Job: the rear track wheel of a rubber-tracked mower, where the track turns up toward the drive sprocket. Two per machine, 600 a year.

The axle is 20 in diameter and sits 125 above the ground. Two sealed 6204 bearings (20 × 47 × 14) run on it, and a spacer keeps their inner rings 14 apart. The track is 40 thick under the wheel. It is guided by two rows of rubber horns, 20 high, with 44 between them. The sprocket's teeth sweep to within 93 of the axle's centre, and the wheel turns in a notch 56 wide in the track beam.

Radial load reaches 4 kN at peak pull. Expect mud, grit, wet grass and up to 80 °C in the sun with the wheel working. The bearings must not creep in their seats.

The axle height less the track leaves 125 − 40 = 85 of radius, which clears the sprocket's teeth by 8. A width of 42 gives 1 of play to each row of horns and equals the bearing stack.

I turn it from cast PA6 rod. Nylon doesn't rust and is kind to the rubber, and at 600 a year turning avoids a mould. The load is light for it: 4,000 N / (47 × 28) = 3 MPa on the two seats.

Each bearing presses in from its own side against a shoulder 14 wide, bored 40.7, which matches the spacer between the inner rings.

The seats are 46.7, so they grip by 0.3. Nylon outgrows steel by roughly 70 millionths per degree: 47 × 0.00007 × 60 = 0.197, so at 80 °C 0.1 of the grip is left, more than the 0.011 by which a bearing may be undersize. Seats of 46.8 would keep only 0.003, less than that 0.011, and the bearings could creep when hot. Whether 0.1 holds them still needs a test, hot and under load. The rod must have taken up its moisture before turning, or the seats would grow later. The rims have 3 mm chamfers that lead the horns in.

The model, in build123d:

```python
"""Rear wheel."""

import math
from build123d import *

REAR_WHEEL_R = 85
WHEEL_W = 42
WHEEL_GRIP = 0.3  # on the bearings at 20 C, 0.1 at 80 C; the rod has taken up its water before it is turned
BEARING_6204 = (20, 28.6, 47, 14)
LEFT = (1, 0, 0)
FORE = (0, -1, 0)
FRONT_VIEW = Plane(origin=(0, 0, 0), x_dir=LEFT, z_dir=FORE)


def outline(*corners):
    """A face through corners (u, v); a third number rounds the corner, or chamfers it if it is negative."""
    points, runs = [Vector(c[0], c[1]) for c in corners], []
    for k, p in enumerate(points):
        size = corners[k][2] if len(corners[k]) > 2 else 0
        a, b = (points[k - 1] - p).normalized(), (points[(k + 1) % len(points)] - p).normalized()
        half = math.acos(max(-1, min(1, a.dot(b)))) / 2
        back = size / math.tan(half) if size > 0 else -size
        runs.append((p + a * back, p + (a + b).normalized() * (size / math.sin(half) - size) if size > 0 else None, p + b * back))
    edges = []
    for (start, middle, end), following in zip(runs, runs[1:] + runs[:1]):
        if (end - start).length > 1e-6:
            edges.append(Edge.make_three_point_arc(start, middle, end) if middle is not None else Edge.make_line(start, end))
        if (following[0] - end).length > 1e-6:
            edges.append(Edge.make_line(end, following[0]))
    face = Face(Wire(edges))
    return face if face.normal_at().Z > 0 else -face


def section(*corners):
    """The half section (radius, z) of a round piece."""
    return FRONT_VIEW * outline(*corners)


r = REAR_WHEEL_R

seat, width, half = (BEARING_6204[2] - WHEEL_GRIP) / 2, BEARING_6204[3], WHEEL_W / 2
face = [(seat - 3, half - width), (seat, half - width), (seat, half, -1), (r, half, -3)]
with BuildPart() as wheel:
    revolve(section(*face, *[(c[0], -c[1], *c[2:]) for c in reversed(face)]), Axis.Z)

result = wheel.part
```
